Riders slide the saddle of an exercise bike fore and aft, then lock it with this knob. A sweaty hand must do it without tools; count on 3 N m.

Datum: the bolt's axis where it leaves the slider's aluminium top, which is flat for 36 mm across. The bolt is an M8 x 40 with a hexagon head, 13 mm across flats and 5.3 mm high. It turns with the knob and pulls up a threaded plate that lies 28 to 36 mm below the datum. The floor under the plate is at 40 mm. The knob presses on the slider's top.

The saddle's rails pass 33 mm above the datum from 55 mm out, and its clamp starts 65 mm out. A 2.5 mm cap will close the top; its round spigot, 15.9 mm across, reaches 3 mm down into the knob on the bolt's axis.

Indoors, 3,000 a year.

Clamping force passes through the knob's floor for years, so I mould it in PA6 with 30 % glass, which creeps less than plain nylon.

A wing reaching 58 mm from the axis gives the hand its leverage: 60 N at 50 mm makes the 3 N m. It passes inside the saddle clamp. The knob is 28 mm high, 30.5 with its cap, and so stays under the rails. The wing starts 10 mm above the slider, which leaves room for fingertips, and a round foot of 36 mm bears on the slider.

The bolt's head is pressed into a socket 12.8 mm across flats, on a 4 mm floor. The bolt then reaches 36 mm down, level with the plate's underside. With plastic rubbing on aluminium, 3 N m gives about 0.9 kN, which is 19 MPa under the head, as its washer face may be only 11.6 mm across, round a hole of 8.6 mm. That is still under a fifth of the 100 MPa or so that this nylon stands when moist.

The body is cored from above to 2.5 mm walls, with a central post around the socket.

The part in CadQuery (millimetres):

```python
"""Knob."""

import math
import cadquery as cq

Z = cq.Vector(0, 0, 1)


def rod(z, d, length, end_d):
    return cq.Workplane(obj=cq.Solid.makeCone(d / 2, end_d / 2, length, cq.Vector(0, 0, z), Z))


def both(half):
    """The corners of a symmetric outline from those at +y."""
    return [*half, *((x, -y, *rest) for x, y, *rest in half[::-1] if y)]


KNOB_PLAN, KNOB_H, KNOB_FLOOR = both([(-21.5, 21.5, 20), (14, 21.5, 14), (26, 11.5, 7), (58, 10.5, 10)]), 28, 4
GRIP_Z, GRIP_INSET = 10, 0.6  # underside of the grip, and how far its sides lean in there
LEAN = GRIP_INSET / (KNOB_H - GRIP_Z)


def outline(inset, z, wall=0):
    """The plan moved in by inset, its corners rounded, then moved in by wall, at height z."""
    n = len(KNOB_PLAN)
    flat = [cq.Vector(x, y, 0) for x, y, _ in KNOB_PLAN]
    sizes = [size for _, _, size in KNOB_PLAN]
    normals = [(p - flat[k - 1]).cross(Z).normalized() for k, p in enumerate(flat)]
    miters = [(a + b) * (1 / (1 + a.dot(b))) for a, b in zip(normals, normals[1:] + normals[:1])]
    row = [p + m * inset + Z * z for p, m in zip(flat, miters)]

    curves = []
    for k, (p, size) in enumerate(zip(row, sizes)):
        after = (k + 1) % n
        ends = []
        for j, normal in ((k - 1, normals[k]), (after, normals[after])):
            run = row[j] - p
            reach = min(size / run.Length, 0.98 * size / (size + sizes[j]))
            ends.append(p + run * reach + normal * wall)
        curves.append([ends[0], p + miters[k] * wall, ends[1]])

    edges = []
    for curve, following in zip(curves, curves[1:] + curves[:1]):
        edges += [cq.Edge.makeBezier(curve), cq.Edge.makeLine(curve[-1], following[0])]
    return cq.Wire.assembleEdges(edges)


def knob_body(inset):
    """The knob's outside, or with inset the room inside a wall of that thickness, open at the top."""
    wires = []
    for side_inset, z, rise in ((GRIP_INSET, GRIP_Z, inset), (0, KNOB_H, 1 if inset else 0)):
        wall = inset * math.hypot(1, LEAN) - rise * LEAN  # measured level, between leaning sides
        wires.append(outline(side_inset, z + rise, wall))
    grip = cq.Workplane(obj=cq.Solid.makeLoft(wires, True))
    return grip.union(rod(inset * 1.6, 36 - 2 * inset, 14, 37 - 2 * inset))


# socket for the bolt's head
ACROSS_CORNERS = 2 / math.cos(math.pi / 6)  # for a hexagon whose flats are 1 from its centre
socket = (
    cq.Workplane("XY", origin=(0, 0, KNOB_FLOOR))
    .polygon(6, 6.4 * ACROSS_CORNERS)
    .workplane(offset=7)
    .polygon(6, (6.4 + 7 * math.tan(math.radians(0.6))) * ACROSS_CORNERS)
    .loft(ruled=True)
)

knob = (
    knob_body(0)
    .cut(knob_body(2.5))
    .union(rod(2, 21, KNOB_H - 2.2, 20))
    .cut(socket)
    .cut(rod(0, 8.4, KNOB_FLOOR, 8.6))
    .cut(rod(KNOB_FLOOR + 6, 15.4, KNOB_H - 13, 16))
    .cut(cq.Workplane("XY", origin=(0, 0, KNOB_H - 3)).circle(16 / 2).extrude(3))
)

result = knob
```
